A spring pulls this part down on to the top edge of a phone or tablet, up to 10 mm thick, with 6 to 15 N. It is carried from below by a metal flange, 14 wide and 2.5 thick, that comes 21.5 forward from a column's front face, with M3 screws up through it at 9.5 and 17 from that face. Behind it a fixed backrest stands 6 ahead of the column, with a 62.6 mm wide recess that is 2 deep, and the part slides up and down on the flange's upright bar, which is 14 wide and has 0.6 of play fore and aft in the column. With a 111 mm phone the part reaches 6 below the backrest's top, and it opens 75 upward from there, clear of the backrest; a rubber pad, 12 × 58 × 1, goes on its underside, and a pupil may press anywhere on it with 100 N.

The device's edge needs a flat face, so the flange lies flush in a pocket 2.5 deep and the rubber pad runs flat across it. Two short M3 inserts above the pocket take those screws.

The jaw is PA12, sintered flat, 74 wide, 10.5 thick, and reaches 23.5 from the column. Its back follows the backrest and enters the recess, with 0.3 of play. Above the backrest the bar's play lets the jaw turn by 0.6 / 14, which is 1.6 at its ends, 37 out. On its way down it can then land up to 1.3 deep on the backrest's top edge, if that is square, and fail to reach a short phone. So the backrest's designer is asked for a 2 mm chamfer on the top edges of its front and of its recess. The jaw's own underside has no room for one: the pad takes 12 of the 12.7 behind the lip. A lip 3.5 deep hooks over the device 11 mm from the backrest. It is square inside and ramped in front, and the pocket parts it into two lengths of 17.7.

The weak place is over the pocket, where 8 mm remain. 100 N down on one end acts 29.7 mm from the pocket's edge: 2,970 / 205 mm³ = 14.5 MPa, against about 45 for the material.

Pushed up at one end when fully open, the jaw hangs on its screws, and the section through their inserts sets its thickness: 100 N × 37 mm on (19.2 − 2 × 4) × 8² / 6 = 119 mm³ gives 31 MPa. A jaw 7.5 thick would have 5 mm and 47 mm³ there, and break at 79 MPa. The inserts, then pulled with about 315 N each, have to be tested.

CAD program (build123d, mm):

```python
"""Upper jaw."""

from build123d import *

PLAY = 0.3  # a side, between printed pieces that slide or slip together
M3_CLEAR = 3.4
M3_INSERT = 4
SHORT_INSERT_L = 4
JAW_W = 74
JAW_T = 10.5  # leaves 8 over the flange's pocket, where the inserts weaken the jaw
JAW_R = 1
JAW_REACH = 23.5
PLATE_T = 6
PHONE_W = 62
BED_T = 4  # the back plate behind the phone
LIP_X, LIP_W, LIP_H, LIP_TOP, LIP_BASE = 17, 50, 3.5, 1, 4.5  # a ramped lip on each jaw hooks over the device's edge: it takes 11 thick, 13 in the bed
SLIDER_W = 14
FLANGE_L, FLANGE_T, SLIDER_SCREWS = 21.5, 2.5, [-17, -9.5]  # it carries the upper jaw
UP = (Align.CENTER, Align.CENTER, Align.MIN)
SUB = Mode.SUBTRACT


def jaw_outline(gap):
    """A jaw from above: it stands before the back plate and reaches into the phone's bed."""
    with BuildSketch() as sketch:
        with Locations((-JAW_REACH, 0)):
            Rectangle(JAW_REACH - PLATE_T - gap, JAW_W, align=(Align.MIN, Align.CENTER))
            fillet(sketch.vertices().group_by(Axis.X)[0], JAW_R)
            Rectangle(JAW_REACH - BED_T - gap, PHONE_W + 2 * (PLAY - gap), align=(Align.MIN, Align.CENTER))
    return sketch.sketch


def jaw_lip(base, way):
    """On the jaw's face at that height, pointing up (1) or down (-1): square towards the device, a ramp in front."""
    with BuildPart() as lip:
        with BuildSketch(Plane.XZ):
            Polygon((-LIP_X, base), (-LIP_X, base + way * LIP_H), (-LIP_X - LIP_TOP, base + way * LIP_H), (-LIP_X - LIP_BASE, base), align=None)
        extrude(amount=LIP_W / 2, both=True)
    return lip.part


with BuildPart() as jaw:
    extrude(jaw_outline(PLAY), amount=JAW_T)
    add(jaw_lip(0, -1))
    with Locations((0, 0, FLANGE_T)):  # the slider's flange lies flush
        Box(FLANGE_L + PLAY, SLIDER_W + 2 * PLAY, FLANGE_T + LIP_H, align=(Align.MAX, Align.CENTER, Align.MAX), mode=SUB)
    with Locations(*[(x, 0, FLANGE_T) for x in SLIDER_SCREWS]):
        Cylinder(M3_INSERT / 2, SHORT_INSERT_L, align=UP, mode=SUB)
        Cylinder(M3_CLEAR / 2, SHORT_INSERT_L + PLAY / 2, align=UP, mode=SUB)

result = jaw.part
```
